- End plate of a welded box that joins two cradle tubes to a pair of leg joints, at chest height on a simulator.
- Datum: the box's middle, level with the tube centres.
- Tubes: 60 mm, centred at ±163, their ends cut in one plane.
- Below: a folded 8 mm steel saddle ends in the same plane. Its underside is flat at -104 out to ±58, then rises at 42° to ±145.
- Above: a 6 mm plate, upper side at +18, out to ±132.
- The leg joints bolt under the saddle's slopes and end 12 mm behind the plane. Each brings up to 5.4 kN, reversing.
- Tubes, saddle and upper plate are mild steel. People see and touch this part.
- 300 a year.

This plate closes the box and ties the saddle to both tube ends, so the legs' forces pass into the tubes along welds at the edge as well as inside. It is loaded mostly in its own plane, and 4 mm S235 suits that. It is one laser-cut profile with no bends.

The outline follows the saddle. It stands 12 mm below the flat and about 16 mm outside the slopes, which leaves a ledge for a fillet weld and hides the saddle's cut edge. The lower corners have a 25 mm radius, since people brush past them.

Round ears of 31 mm radius cap the tubes and stand 1 mm proud of them all round. Between the ears the top edge is level with the upper plate at +18. The outer edge is broken by grinding, and the plate is coated after welding with the whole cradle.

Plain ears would seal the tubes: another of these plates caps each tube's far end, and air heated in a closed tube blows through the last weld. So each ear has a 4 mm vent hole at the tube's centre. It is closed with a spot of weld once the cradle has cooled, and ground flush before coating.

The model, in CadQuery:

```python
"""Mount face. x = 0 is the plane of the tube ends; the brief's datum, level with the tube centres, lies at z = 1190."""

import math
import cadquery as cq

TUBE_D = 60
TUBE_T = 163
TUBE_TOP = 1190
FACE_T = 4
MOUNT_TOP = 1208
FACE_LOW, FACE_LOW_T = 1074, 68
SADDLE_SLOPE = 42
VENT_D = 4  # lets hot air out of a tube during welding; closed with a spot of weld once the cradle has cooled


def tan(degrees):
    return math.tan(math.radians(degrees))


def both(half):
    """A symmetric outline from its right half."""
    return [*half, *[(-x, y) for x, y in half[::-1] if x]]


ear = TUBE_D / 2 + 1
tubes = cq.Workplane("YZ").pushPoints([(TUBE_T, TUBE_TOP), (-TUBE_T, TUBE_TOP)])
face = (
    cq.Workplane("YZ")
    .polyline(both([(FACE_LOW_T, FACE_LOW), (TUBE_T + 12, FACE_LOW + (TUBE_T + 12 - FACE_LOW_T) * tan(SADDLE_SLOPE)), (TUBE_T, MOUNT_TOP)]))
    .close()
    .extrude(FACE_T)
    .edges("|X").edges("<Z").fillet(25)
    .union(tubes.circle(ear).extrude(FACE_T))
    .cut(tubes.circle(VENT_D / 2).extrude(FACE_T, combine=False))
)

result = face
```
